- Joins two folding blades to a drone's motor.
- Datum: the motor bell's flat top, on the shaft's axis.
- The shaft's head stands up 2 mm, 16 mm across. The bell has two M4 threads at y = ±12.5.
- The blades pivot at x = ±28 on 6 mm shoulder screws with 5 mm of M5 thread. Each root is a disc of 15 mm radius and 7 mm thick, with a flat-sided neck 30 mm wide that runs 20 mm out from the pivot; with its washers and spring it takes up 9 mm of height.
- A flat plate lies over both roots and holds the screws' upper ends.
- Each blade must swing a little more than 90 degrees both ways, then stop.
- At full speed a blade pulls outward with 1.8 kN. Torque peaks at 3.5 N·m, lift at 96 N.
- 12,000 pieces a year, used outdoors.

The blades' pull governs. The plate above and the hub below share it, about 0.9 kN each. On 5 mm of M5 thread that is 0.9 kN / (5 x 5 mm) = 36 MPa, which 7075-T6 bears with ease. The base is 6 mm thick and 82 x 36 mm, with 10.5 mm of metal between each thread and the end.

A block in the middle rises 9 mm above the base, so it sets the height for roots, washers and springs. It is 25.4 mm wide. Its face stands 12.7 mm from the axis and the root comes to 13 mm, so the blade turns freely past 90 degrees. The flat side of its neck then meets the block, at about 91 degrees.

The recess underneath is 2.5 mm deep for a 2 mm head, so the hub seats on the bell and not on the shaft. Two 4.5 mm holes run through the block for the M4 screws. Base and block are milled from one piece, tumbled and anodised.

CAD program (CadQuery, mm):

```python
"""Propeller hub."""

import cadquery as cq

LEAD_IN = 0.5
CLEAR = {3: 3.4, 4: 4.5, 5: 5.5}  # clearance holes
SHAFT_HEAD_D = 16
SHAFT_HEAD_H = 2
PIVOT_R = 28
ROOT_T = 7
WASHER_T = 0.8
BLADE_SPRING_H = 0.4
PROP_HUB_T = 6
PROP_HUB_L = 82
PROP_SCREW_Y = 12.5
SPACER_W, SPACER_L, SPACER_R = 25.4, 36, 4
SPACER_H = ROOT_T + 2 * WASHER_T + BLADE_SPRING_H

# the blades fold until they meet this spacer
spacer = (
    cq.Workplane("XY")
    .rect(SPACER_W, SPACER_L)
    .extrude(PROP_HUB_T + SPACER_H)
    .edges("|Z")
    .fillet(SPACER_R)
)

hub = cq.Workplane("XY").slot2D(PROP_HUB_L, SPACER_L).extrude(PROP_HUB_T).union(spacer)

hub = (
    hub.faces("<Z")
    .workplane(origin=(0, 0, 0))
    .hole(SHAFT_HEAD_D, SHAFT_HEAD_H + 0.5)
    .faces("<Z")
    .edges(cq.selectors.RadiusNthSelector(0))
    .chamfer(LEAD_IN)
)

hub = (
    hub.faces(">Z")
    .workplane(origin=(0, 0, 0))
    .pushPoints([(-PIVOT_R, 0), (PIVOT_R, 0)])
    .hole(5)
)
hub = (
    hub.faces(">Z")
    .workplane(origin=(0, 0, 0))
    .pushPoints([(0, -PROP_SCREW_Y), (0, PROP_SCREW_Y)])
    .hole(CLEAR[4])
)

result = hub
```
